- Port half of the belly skin of an unmanned aircraft. Datum: on the centreline, 14.6 mm ahead of the rounded nose, where the lines of the leading edges meet; x to port, y aft, in mm.
- Edges: centreline; wing joint at x 700; leading edge from the nose to (700, 730); trailing edge from (0, 1720) to (700, 1190).
- Aluminium keel at x 265 and rib at x 630, bedded 2.8 mm inside it.
- Passing through: camera ball, 190 across, at (0, 976), with 24 wide ears on a 224 circle at 45°; hot 28 mm exhaust at (60, 1530); 6 mm launch hooks at x 270, y 930 and 1400; radio 254 x 120 at (432, 988).
- Chin fairing, flush, y 122 to 858, up to 164 from the centreline.
- M16 fuel coupling (330, 520); 8 mm vent (225, 790); M6 wing bolt reached at (579, 769).
- A screwed pod fairing surrounds the radio.
- Air load about 2 kPa; fuel and engine heat: the exhaust's lagging runs at 200 °C, with a 2 mm heat shield mat stuck inside the skin around it.
- 12 a year.

This is a large, shallow, doubly curved sheet with many openings, wanted twelve times a year. I form it from 2.5 mm PPSU over a one-sided plug and rout it. PPSU stands fuel and, for long, about 170 °C; the heat shield must keep the exhaust's 200 °C off it. All of it draws off the plug in one direction.

The openings leave room for their neighbours to move or pass:
- The ball has 6 mm all round, and two 30 mm slots let its ears through from below.
- The exhaust hole is 64 mm, which keeps the edge 18 mm from the pipe.
- The hook slots are 96 x 12 mm, 3 mm clear on each side.
- The radio goes in through a 150 x 290 mm opening, with eight 6.1 mm holes around it for the pod's anchor nuts.
- The chin's cut-out is 1 mm larger than the fairing.

Holes of 16.5, 8.2 and 14 mm serve the coupling, the vent and the wing bolt. There is also a slanted slot near the nose.

The model, in CadQuery:

```python
"""Port belly."""

import math
import cadquery as cq

SKIN = 2.5
PLATE = 4
BOND = 0.15
SEAM = 1
ROOT_X, ROOT_Y, ROOT_CHORD = 700, 730, 460
RISE = 0.115
FOIL_DOWN, FOIL_NOSE = 20, 0.0015
BODY_DOWN, BLEND_DOWN = 27, 600  # the body's own section, and the x from which it turns into the wing's
NOSE_R = 14  # where the leading edges meet
BODY = [(0, 1720, -30, 45, 126), (140, 1714, -27, 58, 127), (275, 1665, -13, 66, 114), (410, 1510, 14, 44, 72), (550, 1340, 36, 18, 30),
        (ROOT_X, ROOT_Y + ROOT_CHORD, ROOT_CHORD * RISE, 0, 0)]
HUMP = [(0, 109, 170), (150, 137, 190), (300, 147, 228), (500, 148, 264), (700, 141, 281), (1000, 129, 284), (1300, 121, 278), (1550, 121, 250), (1750, 117, 205)]
ENGINE_BAY = [(0, 0), (500, 0), (900, 3), (1200, 32), (1450, 84), (1600, 104), (1750, 96)]  # y, depth
CHIN = [(130, 40, 0), (200, 80, 38), (280, 102, 116), (360, 135, 178), (460, 148, 184), (560, 146, 126), (660, 142, 88), (760, 134, 80), (810, 121, 72), (850, 100, 36)]
POD = [(560, 40, 0), (640, 90, 31), (740, 108, 97), (860, 123, 135), (1000, 140, 150), (1140, 148, 148), (1260, 140, 119), (1372, 60, 0)]
POD_X, FLANGE = 432, 16
COVER_X = 265
CORNER = 7
RIM_CORNER = 24
INSERT_HOLE = 6.1
POD_SCREW_Y = (660, 880, 1100, 1310)
NOSE_SLOT = [(164, 194), (270, 308), (262, 340), (158, 232)]
SERVICE_AT, SERVICE_HOLE, VENT_AT, VENT_HOLE = (330, 520), 16.5, (225, 790), 8.2  # fuel coupling and vent to port, key switch and drain to starboard
SWEEP, SPAR_Y, SPAR_Z = 26, 828, 16
WING_BOLT = 135
BOLT_ACCESS = 14
KEEL_X = COVER_X
POD_TRAY_Y = (858, 1118)
LUGS = [(930, -124), (1400, -55)]
LUG_THICK = 6
LUG_SLOT = 96
MUFFLER_AT = (60, -84)
EXHAUST_Y = 1530
EXHAUST_HOLE = 64
BALL_Y = 976
BALL_R = 95
BALL_GAP = 6
TURRET_EAR = 24
PAN_BOLT_CIRCLE = 224
LOW, TALL = -400, 800  # bottom and height of the tools that cut straight down
SIN, COS = math.sin(math.radians(SWEEP)), math.cos(math.radians(SWEEP))
WING = cq.Plane((ROOT_X, SPAR_Y, SPAR_Z), (COS, SIN, 0), (0, 0, 1))


def curve(table, column=1):
    """A spline through one column of a table."""
    xs, ys = [r[0] for r in table], [r[column] for r in table]
    h, bend = [b - a for a, b in zip(xs, xs[1:])], [0.0] * len(xs)
    for _ in range(40):
        for i in range(1, len(xs) - 1):
            turn = (ys[i + 1] - ys[i]) / h[i] - (ys[i] - ys[i - 1]) / h[i - 1]
            bend[i] = (6 * turn - h[i - 1] * bend[i - 1] - h[i] * bend[i + 1]) / (2 * (h[i - 1] + h[i]))

    def at(x):
        i = min(max(sum(a <= x for a in xs) - 1, 0), len(h) - 1)
        b = (x - xs[i]) / h[i]
        return (1 - b) * ys[i] + b * ys[i + 1] + (((1 - b) ** 3 + b - 1) * bend[i] + (b ** 3 - b) * bend[i + 1]) * h[i] ** 2 / 6
    return at


tail_y, tail_z, belly_swell = (curve(BODY, k) for k in (1, 2, 4))
hump_width = curve(HUMP, 2)
bay_depth = curve(ENGINE_BAY)


def foil(u):
    """NACA four-digit thickness along the chord, 1.03 at most, with a slight chine at the nose."""
    e = math.sqrt(FOIL_NOSE)
    root = math.sqrt(u + FOIL_NOSE) - e if u > 0 else u / (2 * e)
    return (2.969 * root / (math.sqrt(1 + FOIL_NOSE) - e) - 1.26 * u - 3.516 * u ** 2 + 2.843 * u ** 3 - 1.036 * u ** 4) / 0.925


def bell(r, fullness):
    return max(1 - abs(r) ** fullness, 0) ** 2.2


class Surface:
    """A face of the aircraft as a height over the plan, counted outward: side 1 is the top, -1 the underside.
    chord gives leading edge, trailing edge and its height at x. Top and underside part at z = 0."""

    def __init__(self, side, height, chord):
        self.side, self.height, self.chord = side, height, chord

    def slope(self, x, y):
        h = self.height(x, y)
        return h, (self.height(x + 0.01, y) - h) / 0.01, (self.height(x, y + 0.01) - h) / 0.01

    def z(self, x, y, depth=0.0):
        """Where the face that lies so deep under this one is met."""
        a, b = x, y
        for _ in range(20):
            (h, p, q), was = self.slope(a, b), (a, b)
            n = math.hypot(1, p, q)
            a, b = x - depth * p / n, y - depth * q / n
            if math.dist((a, b), was) < 0.002:
                break
        return self.side * (h + p * (a - was[0]) + q * (b - was[1]) - depth / n)

    def seat(self, x, y):
        """A plane on the face that looks outward."""
        h, p, q = self.slope(x, y)
        normal = cq.Vector(-p, -q, self.side).normalized()
        return cq.Plane(cq.Vector(x, y, self.side * h), cq.Vector(0, 1, 0).cross(normal), normal)

    def run(self, x, depth, count=34):
        """Points of the section at x, from the parting at the leading edge to the trailing edge."""
        front, rear, _ = self.chord(x)
        start, behind, e = front, front + 40, math.sqrt(FOIL_NOSE)
        for _ in range(18 if depth else 0):
            y = (start + behind) / 2
            start, behind = (y, behind) if self.side * self.z(x, y, depth) < 0 else (start, y)
        marks = [t + 0.18 * t * t * math.sin(math.pi * t) for t in (k / count for k in range(count + 1))]
        spots = [(e + t * (math.sqrt(1 + FOIL_NOSE) - e)) ** 2 - FOIL_NOSE for t in marks]
        return [cq.Vector(x, y, self.z(x, y, depth)) for y in (start + (rear - start) * u for u in spots)]


def body_chord(x):
    r = math.hypot(x, NOSE_R)
    return r * ROOT_Y / math.hypot(ROOT_X, NOSE_R), tail_y(r), tail_z(r)


def blended(x, start, own, wing):
    return own + (wing - own) * (max(x - start, 0) / (ROOT_X - start)) ** 2


def belly_height(x, y):
    front, rear, lift = body_chord(x)
    u, r = (y - front) / (rear - front), math.hypot(x, NOSE_R)
    behind = y - front - 100 * max(1 - r / 200, 0) ** 2 * math.tanh(6 * u) ** 2  # the nose ridge fades into the back
    v = behind / (behind + rear - y)
    swell = 5.3 * max(v, 0) ** 1.1 * max(1 - v, 0) ** 1.35
    bay = bay_depth(y) * bell(x / (hump_width(y) + 50), 3.5) * math.tanh(behind / 300) ** 2
    return -u * lift + SKIN + blended(x, BLEND_DOWN, BODY_DOWN, FOIL_DOWN) * foil(v) + belly_swell(r) * swell + bay


BELLY = Surface(-1, belly_height, body_chord)
BODY_STATIONS = (-60, -50, *range(-40, 40, 5), *range(40, 340, 10), *range(340, ROOT_X + 61, 20))


def spline(points):
    return cq.Edge.makeSpline(points, parameters=list(range(len(points))))


def joined(*runs):
    """A closed section: a spline through each run of points, and straight lines between the runs."""
    edges = []
    for run, following in zip(runs, [*runs[1:], runs[0]]):
        edges += [spline(run)] if len(run) > 1 else []
        edges.append(cq.Edge.makeLine(run[-1], following[0]))
    return cq.Wire.assembleEdges(edges)


def layer(face, stations):
    """One sheet that follows a face of the body or wing, lofted through its sections."""
    return cq.Solid.makeLoft([
        joined(face.run(x, 0), face.run(x, SKIN)[::-1], [cq.Vector(x, face.chord(x)[0], 0)])
        for x in stations
    ])


def rim(rows, grow):
    """The plan of the port half of a belly fairing with its flange, its outer corners rounded."""
    width, first, last = curve(rows), rows[0][0] - 8, rows[-1][0] + 8
    side = spline([cq.Vector(width(y) + FLANGE, y, 0) for y in (first + (last - first) * k / 16 for k in range(17))])

    def centre(u):
        tangent = side.tangentAt(u, mode="parameter")
        return side.positionAt(u, mode="parameter") + cq.Vector(-tangent.y, tangent.x, 0) * RIM_CORNER

    def corner(low, high, y):
        """Where the rounding with its centre at y meets the side, its middle, and where it meets the end."""
        for _ in range(50):
            u = (low + high) / 2
            low, high = (u, high) if centre(u).y < y else (low, u)
        c, on_side = centre(u), side.positionAt(u, mode="parameter")
        on_end = cq.Vector(c.x, first if y < (first + last) / 2 else last, 0)
        middle = c + ((on_side - c) + (on_end - c)).normalized() * RIM_CORNER
        return u, on_side, middle, on_end

    u0, side0, middle0, end0 = corner(0, 8, first + RIM_CORNER)
    u1, side1, middle1, end1 = corner(8, 16, last - RIM_CORNER)
    front, back = cq.Vector(0, first, 0), cq.Vector(0, last, 0)
    plan = cq.Wire.assembleEdges([
        cq.Edge.makeLine(front, end0),
        cq.Edge.makeThreePointArc(end0, middle0, side0),
        side.trim(u0, u1),
        cq.Edge.makeThreePointArc(side1, middle1, end1),
        cq.Edge.makeLine(end1, back),
        cq.Edge.makeLine(back, front),
    ])
    return plan.offset2D(grow)[0]


def wing_plan(s, n):
    return WING.toWorldCoords((s, n, 0)).toTuple()[:2]


def pierce(part, seats, diameter, reach=16):
    for seat in seats:
        part = part.cut(cq.Workplane(seat).cylinder(reach, diameter / 2))
    return part


POD_SCREWS = [(POD_X + way * (curve(POD)(y) + FLANGE / 2), y) for y in POD_SCREW_Y for way in (-1, 1)]
BOLT_SEAT = BELLY.seat(*wing_plan(-WING_BOLT, 0))


def make_port_belly():  # in two halves to fit the router
    # for the ball, radio, exhaust and hooks
    openings = (
        cq.Workplane("XY", origin=(0, 0, LOW))
        .pushPoints([(0, BALL_Y)]).circle(BALL_R + BALL_GAP).extrude(TALL)
    )
    for turn in (-45, 45):  # the turret's ears pass here, and a driver reaches their screws
        openings = (
            openings.pushPoints([(0, BALL_Y)])
            .slot2D(PAN_BOLT_CIRCLE + TURRET_EAR + 6, TURRET_EAR + 6, turn)
            .extrude(TALL)
        )
    openings = (
        openings
        .pushPoints([(MUFFLER_AT[0], EXHAUST_Y)]).circle(EXHAUST_HOLE / 2).extrude(TALL)
        .pushPoints([(KEEL_X + (PLATE + LUG_THICK) / 2, y) for y, _ in LUGS]).slot2D(LUG_SLOT, 12, 90).extrude(TALL)
    )
    tray = (
        cq.Workplane("XY", origin=(POD_X, sum(POD_TRAY_Y) / 2, LOW))
        .rect(150, 290).extrude(TALL)
        .edges("|Z").fillet(20)
    )
    nose_slot = (
        cq.Workplane("XY", origin=(0, 0, LOW))
        .polyline(NOSE_SLOT).close().extrude(TALL)
        .edges("|Z").fillet(CORNER)
    )
    chin = (
        cq.Workplane("XY")
        .newObject([rim(CHIN, SEAM).translate(cq.Vector(0, 0, LOW))])
        .toPending().extrude(TALL)
    )
    port = cq.Workplane("XY", origin=(BOND, 0, LOW)).box(ROOT_X - BOND, 2000, TALL, centered=False)

    belly = (
        cq.Workplane(obj=layer(BELLY, BODY_STATIONS))
        .intersect(port)
        .cut(nose_slot)
        .cut(chin)
        .cut(openings)
        .cut(tray)
    )
    belly = pierce(belly, [BELLY.seat(x, y) for x, y in POD_SCREWS], INSERT_HOLE)
    belly = pierce(belly, [BELLY.seat(*SERVICE_AT)], SERVICE_HOLE)
    belly = pierce(belly, [BELLY.seat(*VENT_AT)], VENT_HOLE)
    return pierce(belly, [BOLT_SEAT], BOLT_ACCESS)


result = make_port_belly()
```
